Left landing leg of a 70 kg spraying drone, 1,000 a year. Coordinates are from the floor under the aircraft's middle: left, aft, up.

The leg hangs from two sockets for 25 mm tube, whose faces are at (166, -309, 351) and (166, 302, 457). Both lean 5.5°, so that going down leads toward the nose. The tube ends 4 mm below each face, and an M4 cross bolt passes from side to side 30 mm below it. Each socket reaches 44 mm below its face, and the tube must be straight to there.

It stands on two feet about 700 mm apart, each with a rubber sleeve 40 mm long and 2.5 mm thick. Clamps 30 mm long need straight tube at three heights: 219 mm on the front upright, 243 mm on the rear one, and 64 mm near the front foot for a lamp.

A 3 g landing puts 515 N on each foot. Fields are stony. Packed, the aircraft may be 1.1 m long.

One continuous tube can be both uprights and the runner, with no joints to work loose. I use 25 x 1.5 mm 6061, bent as T4 and then aged to T6. All nine bends have a 56 mm radius, so one bending tool does them.

The runner rises 83 mm between the feet. A straight skid would rock on the first stone, while two short feet find their own ground. Each foot keeps at least 41 mm of straight tube for its sleeve.

The front upright swings forward and comes back to its foot, which gives the lamp a straight of its own. This bend is the weakest place: 515 N at 104 mm is 53.6 N m, and on 614 mm³ that makes 87 MPa, against 240 for the alloy.

From front to back the leg measures about 900 mm. Powder coating keeps fertiliser off the metal, and the two cross holes are drilled after bending.

The model, in CadQuery:

```python
"""Leg left."""

import math
import cadquery as cq

STAND_HEIGHT, STAND_PITCH, SLOPE = 443, 5.5, 15
HINGE_X, HINGE_Y = 196, 307
PIVOT_L = 78
MOUNT_AT = (-30, 8)
LEG_D = 25
LEG_WALL = 1.5
LEG_BEND = 56
LEG_NECK = 62
SLEEVE_T = 2.5
LEG = ((180, -424, 97), (186, -366, 0), (186, -266, 0), (186, -175, 83), (182, 250, 83), (180, 342, 0), (178, 498, 0))
MOUNT_T = 4
MOUNT_BOLT = 30
CLEAR = {3: 3.4, 4: 4.5, 5: 5.5, 6: 6.6, 8: 8.5}
SIDES = (1, -1)


def cos(angle):
    return math.cos(math.radians(angle))


def tan(angle):
    return math.tan(math.radians(angle))


def point(frame, *at):
    return cq.Vector(*(frame * cq.Location(at)).toTuple()[0])


AIR = cq.Location((0, 0, STAND_HEIGHT), (1, 0, 0), -STAND_PITCH)
HINGE_Z = HINGE_Y * tan(SLOPE)
FEET_Z = LEG_D / 2 + SLEEVE_T


def leg_mount_place(end):
    """The face of the leg's socket at that end (-1 is the nose); the socket runs down from it, toward -z."""
    return AIR * cq.Location((HINGE_X + MOUNT_AT[0], end * (HINGE_Y - MOUNT_AT[1]), end * HINGE_Z - PIVOT_L / 2))


def leg_points():
    """The corners of the left leg's centre line, from the front mount to the rear one."""
    front, rear = leg_mount_place(-1), leg_mount_place(1)
    return [
        point(front, 0, 0, -MOUNT_T),
        point(front, 0, 0, -LEG_NECK),
        *(cq.Vector(x, y, z + FEET_Z) for x, y, z in LEG),
        point(rear, 0, 0, -LEG_NECK),
        point(rear, 0, 0, -MOUNT_T),
    ]


def leg_path():
    """Straights and bends, as (start, end) and (start, middle, end)."""
    p = leg_points()
    path, at = [], p[0]
    for a, b, c in zip(p, p[1:], p[2:]):
        u, v = (b - a).normalized(), (c - b).normalized()
        half = math.degrees(u.getAngle(v)) / 2
        start, end = b - u * (LEG_BEND * tan(half)), b + v * (LEG_BEND * tan(half))
        middle = b + (v - u).normalized() * (LEG_BEND * (1 / cos(half) - 1))
        path += [(at, start), (start, middle, end)]
        at = end
    return path + [(at, p[-1])]


path = leg_path()
line = cq.Wire.assembleEdges(
    [cq.Edge.makeLine(*run) if len(run) == 2 else cq.Edge.makeThreePointArc(*run) for run in path]
)

result = (
    cq.Workplane(cq.Plane(origin=path[0][0], normal=path[0][1] - path[0][0]))
    .circle(LEG_D / 2)
    .circle(LEG_D / 2 - LEG_WALL)
    .sweep(line, transition="transformed")
)

for end in SIDES:
    bolt = point(leg_mount_place(end), 0, 0, -MOUNT_BOLT)
    result = result.cut(
        cq.Workplane("YZ", origin=bolt.toTuple()).circle(CLEAR[4] / 2).extrude(LEG_D / 2 + 1, both=True)
    )
```
